- Top member of a leg frame: a parts washer's upper frame is bolted down onto it.
- Datum: y = 0 at the cabinet's front corners, z = 0 at the top of the legs.
- Below, it rests on the front leg from y = 5 to 49 and on the rear post from y = 394 to 434. Both are 40 mm wide.
- Above, the upper frame lies on it at z = 20, from y = 28 to 410.
- Two M12 x 50 bolts come from below at y = 100 and 338, each with a 2.5 mm washer. They pass through sleeves of 18 mm outside diameter, 20 mm long, into threads 25 mm deep in the upper frame.
- It carries up to 495 N: half of a full 60 kg washer, plus 200 N on its grate.
- Cleaner may drip on it.
- Quantity: 6,000 a year.

The rail bridges 345 mm between leg and post and gives the upper frame a flat seat. I saw it from S235 rectangular tube, 40 x 20 x 1.5 mm, 430 mm long. The width matches the legs, so the frame's sides are flush.

Laid flat, the tube is still strong enough. With all 495 N in mid-span and no help from the frame above, it sees 495 x 345 / 4 / 1,097 = 39 MPa.

The height of 20 mm also suits the bolts. Washer, rail and thread add up to 47.5 mm, so a 50 mm bolt fills the whole thread.

Tightening an M12 bolt across a hollow section would pull its walls in. Each bolt therefore runs in a sleeve as long as the rail is high. The holes for the sleeves are 18.1 mm in both walls, with a 1 mm countersink for the weld. Once that is dressed, the upper frame and the washers lie flat.

The model, in build123d:

```python
"""Leg rail. Origin: its middle, at y = 219 and z = 10 from the brief's datum."""

from build123d import *

TUBE_WALL = 1.5
TUBE_R = 3  # outside corner of the tube
DEPTH = 438
LEG_TUBE = 40
RAIL_H, RAIL_IN = 20, 4  # the leg frame's top rail
LEG_BOLT_Y = (100, 338)  # M12
LEG_SLEEVE = (14, 18)
SLEEVE_PLAY = 0.1
WELD_CHAMFER = 1  # round each sleeve, so that its weld can be dressed flush
UP = (Align.CENTER, Align.CENTER, Align.MIN)
X, Y, Z = Vector(1, 0, 0), Vector(0, 1, 0), Vector(0, 0, 1)
SIDES = (-1, 1)


def at(point, z_dir=Z, x_dir=None):
    """A place: its origin, and where its own z and x point."""
    return Plane(point, x_dir or (Y if abs(Vector(z_dir).X) > 0.9 else X), z_dir).location


def sleeve_seats(points, d, along, across, walls=SIDES):
    """Holes through the walls of a tube for sleeves of diameter d, countersunk for the welds."""
    r = (d + SLEEVE_PLAY) / 2
    with Locations(*[at(Vector(p) + along * s * across / 2, along * -s) for p in points for s in walls]):
        Cylinder(r, 2 * TUBE_WALL, align=UP, mode=Mode.SUBTRACT)
        Cone(r + WELD_CHAMFER, r, WELD_CHAMFER, align=UP, mode=Mode.SUBTRACT)


def tube_section(face, w, h):
    with BuildSketch(face) as section:
        RectangleRounded(w, h, TUBE_R)
        RectangleRounded(w - 2 * TUBE_WALL, h - 2 * TUBE_WALL, TUBE_R - TUBE_WALL, mode=Mode.SUBTRACT)
    return section.sketch


with BuildPart() as rail:
    extrude(tube_section(Plane.XZ, LEG_TUBE, RAIL_H), amount=DEPTH / 2 - RAIL_IN, both=True)
    sleeve_seats([(0, y - DEPTH / 2, 0) for y in LEG_BOLT_Y], LEG_SLEEVE[1], Z, RAIL_H)

result = rail.part
```
